- Frame of a window on an ultra-high-vacuum chamber. It bolts to a CF160 port and carries a glass pane through a thin Kovar sleeve.
- Heights are measured from the sealing face, outward into the air.
- Port side: ISO 3669, twenty M8 bolts on a 181 mm circle, and a copper gasket of 171.25 x 152.6 x 2.
- The sleeve's skirt is 150 outside with a 0.6 wall, and its foot stands at a height of 11.2. Inside the skirt the sleeve narrows to 143.2 and reaches down to 0.4. Its top is at 21.5, and must not stand out of the frame.
- Air pressure on the window reaches the skirt's foot as 0.1 x π x 75² = 1.8 kN.
- At 200 °C austenitic stainless steel outgrows the glass by about 0.16 a side. The skirt's seat must give way to this.
- Metal-tight joint to the sleeve.
- 25 a year.

A solid steel seat would drag the skirt outward in the bake. So the sleeve stands on a thin lip, 1.1 mm thick and 9 high, with a 4 mm moat round it that lets it bend.

The lip's top has a step, 150 across and 0.8 deep. It locates the skirt and leaves a 0.5 mm rim beside the skirt's 0.6 wall. Two walls of nearly equal thickness melt together evenly under the laser.

The moat stops 3 mm above the sealing face. Below it the gasket recess takes 1.2, so a web of 1.8 remains. The skirt loads it with 1.8 kN / 471 mm = 3.8 N/mm at a lever of 4.8, about 6 x 3.8 x 4.8 / 1.8² = 34 MPa.

The flange is 304L, turned, moat included, and drilled, with the two leak-check grooves milled. Its 22 mm thickness hides the sleeve's fold by 0.5. Knife edge, recess and bolt holes follow ISO 3669.

CAD program (FreeCAD, mm):

```python
"""Viewport flange. A deep moat leaves a thin lip, which gives way to the sleeve in the bake. The sleeve's skirt stands in a step of the lip, and is welded there."""

import math
import FreeCAD as App
import Part
from FreeCAD import Vector


class CF160:
    outside = 203
    thick = 22
    holes = 20
    hole = 8.4
    circle = 181
    recess = 171.4
    knife = 166.1
    groove_w = 3
    groove_deep = 0.9
    root = 0.75  # the radius between knife flank and recess wall


KNIFE_DEEP = 0.65
KNIFE_TIP = 0.1
KNIFE_FLANK = 20
KNIFE_BACK = 70
RECESS_FLOOR = 1.2
RIM_CHAMFER = 0.8
SMALL_EDGE = 0.3
VIEW_LIP, VIEW_RECESS, VIEW_LIP_Z, VIEW_MOAT_Z = 151, 159, 12, 3
SLEEVE_D = 150
SLEEVE_WALL = 0.6
SLEEVE_LAP = 0.8
VIEW_BORE, SLEEVE_FOOT = SLEEVE_D - 2 * SLEEVE_WALL, VIEW_LIP_Z - SLEEVE_LAP
UP = Vector(0, 0, 1)


def spin(shape, angle):
    return shape.rotated(Vector(0, 0, 0), UP, angle)


def bolt_circle(size):
    """The holes straddle the leak-check grooves."""
    hole = Part.makeCylinder(size.hole / 2, size.thick + 2, Vector(size.circle / 2, 0, -1))
    return [spin(hole, (k + 0.5) * 360 / size.holes) for k in range(size.holes)]


def knife(size, outside):
    """(diameter, z) corners of the knife edge: its flank from that diameter inward, the narrow turned flat of its tip, and its foot."""
    back = size.knife - 2 * KNIFE_TIP
    return [(outside, KNIFE_DEEP + (outside - size.knife) / 2 * math.tan(math.radians(KNIFE_FLANK))), (size.knife, KNIFE_DEEP), (back, KNIFE_DEEP),
            (back - 2 * (RECESS_FLOOR - KNIFE_DEEP) / math.tan(math.radians(KNIFE_BACK)), RECESS_FLOOR)]


def flange_section(size):
    """Half section of the flange, without bolt holes and grooves."""
    corner, *edge = knife(size, size.recess)

    # The root radius runs from the flank down to a very narrow ledge at the depth of the knife
    root_x = size.recess / 2 - size.root
    root_z = corner[1] - size.root / math.tan(math.radians((90 - KNIFE_FLANK) / 2))
    flank_end = math.radians(90 + KNIFE_FLANK)
    ledge_end = math.asin((KNIFE_DEEP - root_z) / size.root)

    def on_root(angle):
        return Vector(root_x + size.root * math.cos(angle), 0, root_z + size.root * math.sin(angle))

    outline = [
        (size.recess, KNIFE_DEEP),
        (size.recess, 0),
        (size.outside - 2 * SMALL_EDGE, 0),
        (size.outside, SMALL_EDGE),
        (size.outside, size.thick - RIM_CHAMFER),
        (size.outside - 2 * RIM_CHAMFER, size.thick),
        (VIEW_RECESS + 2 * SMALL_EDGE, size.thick),
        (VIEW_RECESS, size.thick - SMALL_EDGE),
        (VIEW_RECESS, VIEW_MOAT_Z),
        (VIEW_LIP, VIEW_MOAT_Z),
        (VIEW_LIP, VIEW_LIP_Z),
        (SLEEVE_D, VIEW_LIP_Z),
        (SLEEVE_D, SLEEVE_FOOT),
        (VIEW_BORE, SLEEVE_FOOT),
        (VIEW_BORE, RECESS_FLOOR),
    ] + edge[::-1]
    points = [on_root(ledge_end)] + [Vector(d / 2, 0, z) for d, z in outline] + [on_root(flank_end)]
    root = Part.Arc(on_root(flank_end), on_root((flank_end + ledge_end) / 2), on_root(ledge_end))
    return Part.Face(Part.Wire(Part.makePolygon(points).Edges + [root.toShape()]))


part = flange_section(CF160).revolve(Vector(0, 0, 0), UP, 360)

# leak-check grooves
groove = Part.makeBox(
    CF160.outside - CF160.recess + 2 * SMALL_EDGE, CF160.groove_w, 2 * CF160.groove_deep,
    Vector(CF160.recess / 2 - SMALL_EDGE, -CF160.groove_w / 2, -CF160.groove_deep))

result = part.cut(bolt_circle(CF160) + [groove, spin(groove, 180)])
Part.show(result)
```
